Tyre for a pupils' robot car that weighs about 0.9 kg loaded and has to climb a 15 degree wooden ramp on two driven wheels. We need 10,000 a year.

It goes on a plastic rim with a diameter of 70 mm and a width of 10 mm. Measured from the rim's middle plane, a groove 5.2 mm wide at its floor and 1 mm deep runs round the centre. The axle has to sit 42.5 mm above the floor, within 1 mm. The tyre should not stand out beyond the rim's sides.

Each wheel pushes with up to 2 N at the tread. The tyre must not creep round or walk off sideways when the car turns on the spot, and pupils have to be able to pull it off and put it back without glue or tools. Dry, dusty classroom floors.

Grip on dusty wood decides the material: natural rubber, compression moulded in a tool that parts in the middle of the tread.

The outside is moulded to 85 mm, and the width is the rim's 10 mm. Stretched onto the rim, the tread grows by about 0.6 mm in radius, which the axle's height allows. Sixteen lugs stand 3 mm high with gaps of about 7 mm at the tread, so that dust has somewhere to go and the lugs find an edge. They narrow from 11 mm at the root to 9.5 at the top.

The bore is 68.6 mm and is stretched 2 percent onto the rim. That squeeze holds against 2 N without glue, yet fingers can still lift the tyre off. A rib inside, 5 mm wide at its crest and 0.8 mm high, drops into the groove with a little room and keeps the tyre from walking sideways. The bore's edges are bevelled by 0.7 mm to start it over the rim.

The part in FreeCAD (millimetres):

```python
"""Tyre."""

import math

import FreeCAD as App
import Part
from FreeCAD import Vector

UNIT = 10
HALF = UNIT / 2
EDGE = 0.5
TYRE_R = 42.5
TYRE_ROOT = 39.5
LUGS = 16
LUG_TOP = 9.5
LUG_BASE = 11.5
RIM_OUT = 35
GROOVE, GROOVE_DEPTH, TYRE_STRETCH = 5, 1, 0.7  # the tyre is drawn with its bore unstretched


def turned(*points):
    """A body of revolution about z through (radius, z) points."""
    corners = [Vector(r, 0, z) for r, z in points]
    face = Part.Face(Part.makePolygon(corners + corners[:1]))
    return face.revolve(Vector(0, 0, 0), Vector(0, 0, 1), 360)


def tyre_rib(seat, width, depth):
    """The ring by which the tyre keys into the rim."""
    floor = seat - depth
    return turned((floor, -width / 2), (seat + 0.5, -width / 2 - 0.5), (seat + 0.5, width / 2 + 0.5), (floor, width / 2))


def polar(radius, angle):
    """A point on the underside of the tyre."""
    return Vector(radius * math.cos(angle), radius * math.sin(angle), -HALF)


def lug_angle(radius):
    """Half the angle that a lug spans at a radius, between its sloping sides."""
    normal = math.atan2(TYRE_R - (TYRE_ROOT - 1), (LUG_BASE - LUG_TOP) / 2)
    distance = (TYRE_ROOT - 1) * math.cos(normal) + LUG_BASE / 2 * math.sin(normal)
    return normal - math.acos(distance / radius)


def tyre_outline():
    """The root circle with its lugs, as one closed wire."""
    root, tip = lug_angle(TYRE_ROOT), lug_angle(TYRE_R)
    pitch = 2 * math.pi / LUGS
    edges = []
    for i in range(LUGS):
        a = i * pitch
        start, end = polar(TYRE_R, a - tip), polar(TYRE_R, a + tip)
        foot = polar(TYRE_ROOT, a + root)
        edges += [
            Part.LineSegment(polar(TYRE_ROOT, a - root), start).toShape(),
            Part.Arc(start, polar(TYRE_R, a), end).toShape(),
            Part.LineSegment(end, foot).toShape(),
            Part.Arc(foot, polar(TYRE_ROOT, a + pitch / 2), polar(TYRE_ROOT, a + pitch - root)).toShape(),
        ]
    return Part.Wire(edges)


seat = RIM_OUT - TYRE_STRETCH
blank = Part.Face(tyre_outline()).extrude(Vector(0, 0, UNIT))
blank = blank.makeFillet(EDGE, [e for e in blank.Edges if abs(e.CenterOfMass.z + HALF) < 1e-4])

# the lower half, turned over, is also the upper half
lower = blank.common(Part.makeBox(4 * TYRE_R, 4 * TYRE_R, UNIT, Vector(-2 * TYRE_R, -2 * TYRE_R, -UNIT)))
upper = lower.rotated(Vector(0, 0, 0), Vector(1, 0, 0), 180)
part = lower.fuse(upper).removeSplitter()

part = part.cut(turned((0, HALF), (RIM_OUT, HALF), (seat, HALF - TYRE_STRETCH), (seat, TYRE_STRETCH - HALF), (RIM_OUT, -HALF), (0, -HALF)))
part = part.fuse(tyre_rib(seat, GROOVE, GROOVE_DEPTH - 0.2)).removeSplitter()

result = part
Part.show(result)
```
